Design the conductor that carries 300 A through the lid of a battery cell to an aluminium busbar, which is laser-welded on top.

Heights are from the lid's top face, on the hole's axis.
- Lid: 2 mm thick, hole 15.6 mm, insulated from this part.
- Busbar face: at +3.1 mm, flat over at least 14 mm.
- Insulator: plastic moulded round this part above the lid, 24.5 mm across, from 0 to +2.5 mm. It needs walls of 0.8 mm and must pass a 6 Nm twist from this part to the lid.
- Rubber ring: 13.8 mm bore, between lid and terminal plate.
- Terminal plate: 13 mm bore, from -3.4 to -5.6 mm, with a weld recess 0.3 mm deep below. This part must stop it at -3.4 mm.
- Connector: 11.1 mm bore, from -5.6 to -7.1 mm, welded to this part and to the terminal plate, which share its current.

Quantity: 2,000,000 a year. Nothing may stand below the connector.

Aluminium 1050 conducts well and welds to aluminium bars. The shape steps outwards from the bottom to a wide rim without undercuts that a die could not release, so one heading blow forms it from wire and wastes little metal.

The 12.9 mm spigot is the narrowest section that carries all the current: 131 mm², or 2.3 A/mm² at 300 A. Above it a 13.8 mm boss fills the ring's bore, and its shoulder stops the plate at -3.4 mm. An 11 mm pilot takes the connector and ends flush with it.

The rim is 0.9 mm thick and leaves 0.8 mm of plastic above and below. A round rim would slip in the plastic, so it is trimmed to a hexagon 19 mm across flats. At 6 Nm half of each flat bears with roughly 90 MPa. The pad is 16 mm across with a 0.2 mm edge radius, which leaves 15.6 mm flat, and no seam lies under the busbar weld.

CAD program (OpenSCAD, mm):

```openscad
// Post.

$fn = 96;

SHOULDER = 204.5;
HEIGHT = 207.2;
PAD_D = 16;
FILM = 0.1;
PATCH_T = 0.3;
LID_T = 2;
RIM_D = 21.5;
RIM_AF = 19;
RIM_T = 0.9;
RIM_GAP = 0.8;
BOSS_D = 13.8;
PILOT_D = 11;
PLATE_T = 2.2;
PLATE_BORE = 13;
WELD_ROOM = 0.3;
WELD_PLAY = 0.1;  // on the diameter of a butt weld
SEAL_GAP = 1.4;
EDGE_R = 0.2;
CONNECTOR_T = 1.5;
LID_TOP = SHOULDER - PATCH_T - FILM;
LID_Z = LID_TOP - LID_T;
PLATE_TOP = LID_Z - SEAL_GAP;
CONNECTOR_Z = PLATE_TOP - PLATE_T - CONNECTOR_T;

function unit(v) = v / norm(v);

// The arc that rounds the right-angled corner p between its neighbours.
function fillet(before, p, after, r) =
    let (u = unit(before - p), v = unit(after - p), centre = p + r * (u + v))
    [for (a = [0 : 15 : 90]) centre - r * (cos(a) * v + sin(a) * u)];

// A round piece from its half section (radius, height), with some corners rounded.
module revolved(profile, rounded = []) {
    rotate_extrude()
        polygon([
            for (i = [0 : len(profile) - 1])
                each len(search(i, rounded)) > 0
                    ? fillet(profile[i - 1], profile[i], profile[i + 1], EDGE_R)
                    : [profile[i]]
        ]);
}

// From the lid's top: pilot for the connector, spigot for the plate, boss, round rim and pad.
module headed_post() {
    tip = CONNECTOR_Z - LID_TOP;
    seam = PLATE_TOP - PLATE_T + WELD_ROOM - LID_TOP;
    shoulder = PLATE_TOP - LID_TOP;
    top = HEIGHT - LID_TOP;
    spigot = (PLATE_BORE - WELD_PLAY) / 2;
    rim = RIM_GAP + RIM_T;
    revolved([
        [0, tip], [PILOT_D / 2, tip], [PILOT_D / 2, seam], [spigot, seam], [spigot, shoulder],
        [BOSS_D / 2, shoulder], [BOSS_D / 2, RIM_GAP], [RIM_D / 2, RIM_GAP], [RIM_D / 2, rim],
        [PAD_D / 2, rim], [PAD_D / 2, top], [0, top]
    ], rounded = [2, 6, 9, 10]);
}

intersection() {
    headed_post();
    cylinder(d = RIM_AF / cos(30), h = 2 * (HEIGHT - CONNECTOR_Z), center = true, $fn = 6);
}
```
